- Lug that holds a fuel or oil tank down on a vehicle's floor; four to a tank.
- The tank is a welded box of 3 mm mild steel. Its bottom lies on the floor, and along one side the bottom edge is a bend with an outside radius of 7 mm.
- The lug stands out from the tank's upright side, level with its bottom. Datum: that side's face at floor level.
- Floor: 4.76 mm steel, with a 9 mm hole 22 mm out from the datum, for an M8 × 25 bolt with its nut below. A socket must fit over the head.
- Full tank: about 70 kg. Its weight rests on the floor; the lug takes up to 0.5 kN of lift as the vehicle bounces.
- 96 a year.

Lift is a light load: 0.5 kN at 22 mm makes 11 N m, which a 50 mm wide lug of 9.53 mm plate carries at about 15 MPa. The thickness comes from the tank's rounded edge. Its bend reaches 7 mm up from the floor, so the top of a 6.35 mm lug would end on the curve. At 9.53 mm the upper weld lands on flat wall.

The lug is 50 mm long against the tank, to spread the pull along the thin sheet. It reaches 38 mm out, which leaves 16 mm of metal beyond the bolt's centre. The bolt stands 22 mm from the wall, enough for a socket. With floor and lug together 14.3 mm thick, the M8 × 25 bolt still fills its lock nut.

Mild steel S235 matches the tank for welding. The part is a flat laser cut with one 9 mm hole and two rounded outer corners, and it fits either side of either tank.

The model, in build123d:

```python
"""Tank foot. The origin is the bolt hole's centre at floor level, z up; the tank's side, the brief's datum, is at x = -22."""

from build123d import *

THICK = 9.53
CLEAR = {3: 3.4, 4: 4.5, 5: 5.5, 6: 6.6, 8: 9, 10: 11, 12: 13, 16: 16.5, 22: 22.5}
CUT = Mode.SUBTRACT


def outline(points, mode=Mode.ADD):
    """Adds a polygon to the open sketch; a third number rounds that corner."""
    with BuildSketch() as shape:
        Polygon(*[p[:2] for p in points], align=None)
        for u, v, radius in (p for p in points if len(p) > 2):
            fillet(shape.vertices().sort_by_distance((u, v, 0))[0], radius)
    add(shape.sketch, mode=mode)


def pierce(points, d):
    """Holes in the open sketch."""
    with Locations(*points):
        Circle(d / 2, mode=CUT)


TANK_FOOT = 22

with BuildPart() as foot:
    with BuildSketch():
        outline([(-TANK_FOOT, -25), (16, -25, 10), (16, 25, 10), (-TANK_FOOT, 25)])
        pierce([(0, 0)], CLEAR[8])
    extrude(amount=THICK)

result = foot.part
```
